A drone's battery pack forms the rear half of its belly. This part is the pack's upper ring and front floor, between a lid above and a cover below.

Datum: the release button's axis, y toward the tail, and the belly's underside (height 0).

- Outside: flush with the belly, 47.5 mm wide at the front and 44.8 near the tail; rim at 19.6. The front joint slants from y -5.5 at the underside to about -0.5 at the rim.
- Cover: the joint rises from y 6.8 at the underside to 8.8 at height 7.8, then runs level to the tail.
- Lid: underside at 18.5; screw lugs at x ±19, y 3.3, bottoms at 16.9, for 1.4 x 4 screws.
- Button: 12 x 4.4 mm, round-ended, rises 1.4 mm. Its flange must rest at 2.9 under 3.2 N.
- Cell: 21 g, 30 mm wide, front face at y 7.3, heights 2.6 to 10.6; a sheet lies above it at 11.35.
- Falls of 1 m. 100,000 a year.

This is mostly a thin outside skin, so it is ABS, injection moulded with 1.1 mm walls that follow the belly. Everything inside stands upright and draws out with the core.

- **Button:** the opening leaves 0.15 mm all round. A 1 mm collar round it guides the button, and its top at 2.9 is the flange's stop.
- **Cell:** a cross wall 0.3 to 0.4 mm ahead of the cell catches it in a fall. It ends just below the sheet, and its two ends turn forward to the screw bosses, which stiffen it.
- **Lid:** two bosses, 3.4 mm across and webbed to the side walls, meet the lid's lugs. Further back, two ribs on each side end at 18.5, so the lid rests on them and its top comes level with the rim.

Behind the front floor the part is an open ring. The cover closes it from below, so the cell can be laid in the cover before this part goes over it.

The part in CadQuery (millimetres):

```python
"""Pack case. The origin is the whole drone's: the button's axis lies at y -2.8, and the belly's underside at z 5.2."""

import math
import cadquery as cq

WALL = 1.1  # shells and battery
THIN = 1.0  # collar round the button
DRAFT = 1.0
PIN_DRAFT = 0.6
SMALL = dict(length=4, pilot=1.1, boss=3.4)  # thread-forming screws
TIP_ROOM = 0.55  # pilot hole under a screw's tip
SEAM = 36.5  # height where the drone's upper and lower shells meet
FUSELAGE = [(-61, 24.7), (-40, 24.7), (-15, 24.6), (30, 23.8), (68, 22.8)]  # y, half width
BELLY_Z = 5.2
BELLY_RADII = (165, 4.6, 100)
TAIL = [(4, 57.5, 12.5), (25, 65, 4.6), (SEAM, 65.5, 4.6), (SEAM + 1.5, 65.47, 4.6), (54, 62, 4.6)]  # z, y in the middle, fall over TAIL_HALF
TAIL_HALF = 27
BAY_TOP = 25
BAY = [(-8.5, BELLY_Z), (-3.5, BAY_TOP)]  # seam between belly and battery
BAY_CORNER, BAY_GAP = 3, 0.2
PACK_TOP = BAY_TOP - BAY_GAP
COVER_SEAM, COVER_CORNER = [(4, BELLY_Z), (6, 13)], 2
LID_SCREWS, LID_SEAT = [(19, 0.5), (17.9, 30)], 22.1  # into the case and into the cover
PACK_RIBS = (12, 42)  # y
BUTTON_Y = -2.8
BUTTON = (12, 4.4)
LATCH_Z = 8.1
CELL_SIZE, CELL_Y, CELL_Z, CELL_PLAY = (30, 48, 8), 28.5, 7.8, 0.3
PAD_SIZE, PAD_SQUEEZE = (20, 46, 1), 0.25
GUARD_Z = CELL_Z + CELL_SIZE[2] + PAD_SIZE[2] - PAD_SQUEEZE


def lean(height, draft=DRAFT):
    return abs(height) * math.tan(math.radians(draft))


def along(line, z):
    """The y of a slanted edge at the height z."""
    (y0, z0), (y1, z1) = line
    return y0 + (y1 - y0) * (z - z0) / (z1 - z0)


def both_sides(half):
    return [*half, *[(-x, y) for x, y in reversed(half)]]


def hull_section(y, half, wall):
    """Two side arcs, two corners and a crown, from the seam down to the belly."""
    side, corner, top = BELLY_RADII
    tip = math.radians(DRAFT)
    # centres of the arcs, measured downward from the seam
    a = cq.Vector(half - side * math.cos(tip), -side * math.sin(tip))
    b = cq.Vector(0, SEAM - BELLY_Z - top)
    span = (b - a).Length
    run = ((side - corner) ** 2 - (top - corner) ** 2 + span**2) / (2 * span)
    rise = math.sqrt((side - corner) ** 2 - run**2)
    ahead = (b - a).normalized()
    c = max(
        (a + ahead * run + cq.Vector(-ahead.y, ahead.x) * (s * rise) for s in (1, -1)),
        key=lambda p: p.x + p.y,
    )
    foot = -1 if wall else 0
    first = cq.Vector(math.sqrt((side - wall) ** 2 - (foot - a.y) ** 2), foot - a.y).normalized()
    second, third = (c - a).normalized(), (c - b).normalized()
    right = [
        a + first * (side - wall),
        a + (first + second).normalized() * (side - wall),
        a + second * (side - wall),
        c + (second + third).normalized() * (corner - wall),
        c + third * (corner - wall),
    ]
    right = [(p.x, SEAM - p.y) for p in right]
    points = [*right, (0, BELLY_Z + wall), *[(-x, z) for x, z in reversed(right)]]
    section = cq.Workplane("XZ", origin=(0, y, 0)).moveTo(*points[0])
    for middle, end in zip(points[1::2], points[2::2]):
        section = section.threePointArc(middle, end)
    return section.close().val()


def before_tail(wall):
    """All that lies ahead of the rounded, slanted tail."""
    rows = []
    for z, y, fall in TAIL:
        y -= wall * (1.3 if z < BAY_TOP else 1.05)
        rows.append(
            cq.Workplane("XY", origin=(0, 0, z))
            .moveTo(-TAIL_HALF, y - fall)
            .lineTo(-TAIL_HALF, -80)
            .lineTo(TAIL_HALF, -80)
            .lineTo(TAIL_HALF, y - fall)
            .threePointArc((0, y), (-TAIL_HALF, y - fall))
            .close()
            .val()
        )
    return cq.Workplane(obj=cq.Solid.makeLoft(rows, True))


def belly(wall=0):
    hull = cq.Solid.makeLoft([hull_section(y, half, wall) for y, half in FUSELAGE])
    return cq.Workplane(obj=hull).intersect(before_tail(wall))


def behind(line, corner, gap=0):
    """All that lies behind a slanted seam and under its upper end."""
    (y0, z0), (y1, z1) = line
    shift = gap * math.hypot(y1 - y0, z1 - z0) / (z1 - z0)
    top = z1 - gap
    return (
        cq.Workplane("YZ", origin=(-60, 0, 0))
        .polyline([(along(line, -5) + shift, -5), (90, -5), (90, top), (along(line, top) + shift, top)])
        .close()
        .extrude(120)
        .faces(">Z")
        .edges("<Y")
        .fillet(corner - gap)
    )


def pack_half_width(y, z):
    """Inside of the belly's side wall."""
    (y0, w0), (y1, w1) = next((a, b) for a, b in zip(FUSELAGE, FUSELAGE[1:]) if y <= b[0])
    return w0 + (w1 - w0) * (y - y0) / (y1 - y0) - lean(SEAM - z) - (SEAM - z) ** 2 / (2 * BELLY_RADII[0]) - WALL


def button_column(grow, top):
    return (
        cq.Workplane("XY", origin=(0, BUTTON_Y, 0))
        .rect(BUTTON[0] + 2 * grow, BUTTON[1] + 2 * grow)
        .extrude(top)
        .edges("|Z")
        .fillet(BUTTON[1] / 2 + grow - 0.3)
    )


def rib(x0, x1, y, thick, foot, top):
    """An upright rib that has its nominal size at the top and widens toward its foot."""
    grow = 2 * lean(top - foot, PIN_DRAFT)
    return (
        cq.Workplane("XY", origin=((x0 + x1) / 2, y, foot))
        .rect(x1 - x0 + grow, thick + grow)
        .workplane(offset=top - foot)
        .rect(x1 - x0, thick)
        .loft(ruled=True)
    )


def pack_boss(at, web_top):
    x, y = at
    r, height = SMALL["boss"] / 2, LID_SEAT - BELLY_Z
    boss = cq.Solid.makeCone(r + lean(height, PIN_DRAFT), r, height, cq.Vector(x, y, BELLY_Z), cq.Vector(0, 0, 1))
    return cq.Workplane(obj=boss).union(rib(x, x + 5, y, 2.2, BELLY_Z, web_top))


def cell_wall_plan(grow=0):
    (x, y), face = LID_SCREWS[0], CELL_Y - CELL_SIZE[1] / 2 - CELL_PLAY - 0.1
    outer, inner = x + 0.5 + grow, x - 0.5 - grow
    return both_sides([(outer, face + grow), (outer, y - grow), (inner, y - grow), (inner, face - WALL - grow)])


inside = belly(WALL / 2)
case = belly().cut(belly(WALL)).intersect(behind(BAY, BAY_CORNER, BAY_GAP))

# guides the latch
case = case.union(button_column(0.15 + THIN, LATCH_Z).intersect(inside))

bosses = pack_boss(LID_SCREWS[0], LID_SEAT - 0.3).intersect(inside)
case = case.union(bosses).union(bosses.mirror("YZ"))

# the wall ahead of the cell runs from boss to boss
wall_height = GUARD_Z - 0.1 - BELLY_Z
cell_wall = (
    cq.Workplane("XY", origin=(0, 0, BELLY_Z))
    .polyline(cell_wall_plan(lean(wall_height, PIN_DRAFT)))
    .close()
    .workplane(offset=wall_height)
    .polyline(cell_wall_plan())
    .close()
    .loft(ruled=True)
)
case = case.union(cell_wall.intersect(inside))

for y in PACK_RIBS:  # the lid rests on these
    x = pack_half_width(y, COVER_SEAM[1][1] + 2)
    rest = rib(x, 26, y, 1, COVER_SEAM[1][1], PACK_TOP - WALL).intersect(inside)
    case = case.union(rest).union(rest.mirror("YZ"))

case = case.cut(behind(COVER_SEAM, COVER_CORNER))
case = case.cut(button_column(0.15, LATCH_Z + 1))

# the blind holes that the lid's screws form their thread in
pilots = (
    cq.Workplane("XY", origin=(0, 0, LID_SEAT))
    .pushPoints(both_sides([LID_SCREWS[0]]))
    .circle(SMALL["pilot"] / 2)
    .extrude(-(SMALL["length"] + TIP_ROOM - WALL))
)
case = case.cut(pilots)

result = case
```
